A mobile robot's battery, 164 mm wide, 380 mm long and 8 kg, slides lengthwise along the floor of a sheet-metal box onto a plug that accepts about 2 mm of sideways error. We need the guide that stands on either side of it, 120 a year: measured from the box's centre line, the battery's flank is at 82 mm and the box wall at 98 mm, with a 2 mm inside bend at its foot, and the flat floor is 400 mm long with 15 mm of height free at its ends. The 2 mm floor has 4.5 mm holes 89 mm from the centre line and 182 mm either side of mid-length, and in hard turns the battery leans on one guide with up to its own weight, 80 N.

The guide has to hold the battery within 2 mm sideways, yet let it slide. A 12 mm square aluminium bar centred over the floor holes spans 83 to 95 mm from the centre line. That leaves 1 mm beside the battery and 3 mm to the wall, so the bar also clears the bend.

At 80 N strength is no question, and stock bar needs only sawing and two M4 holes, tapped right through so that screws come up from below.

The ends are mitred by 30°, with the shorter side toward the battery, so a pack that goes in off line meets a slope and not a square corner. That side is 381 mm long and guides the battery over its whole length. The longer side is 395 mm and still fits the floor.

The part in FreeCAD (millimetres):

```python
"""Battery rail. Its origin is on the floor at mid-length, 89 mm from the box's centre line, and its shorter side, toward -x, faces the battery."""

import math
import FreeCAD as App
import Part
from FreeCAD import Vector


def tan(angle):
    return math.tan(math.radians(angle))


FLOOR_SCREW_Y = 182
BATTERY_SCREWS = [(0, -FLOOR_SCREW_Y), (0, FLOOR_SCREW_Y)]
RAIL_W = 12
RAIL_L = 388
RAIL_LEAD_IN = 30

half, lead = RAIL_W / 2, RAIL_W / 2 * tan(RAIL_LEAD_IN)
outline = Part.makePolygon([
    Vector(-half, lead - RAIL_L / 2, 0),
    Vector(half, -lead - RAIL_L / 2, 0),
    Vector(half, RAIL_L / 2 + lead, 0),
    Vector(-half, RAIL_L / 2 - lead, 0),
    Vector(-half, lead - RAIL_L / 2, 0),
])
rail = Part.Face(outline).extrude(Vector(0, 0, RAIL_W))
for x, y in BATTERY_SCREWS:
    rail = rail.cut(Part.makeCylinder(4 / 2, RAIL_W + 2, Vector(x, y, -1)))

result = rail
Part.show(result)
```
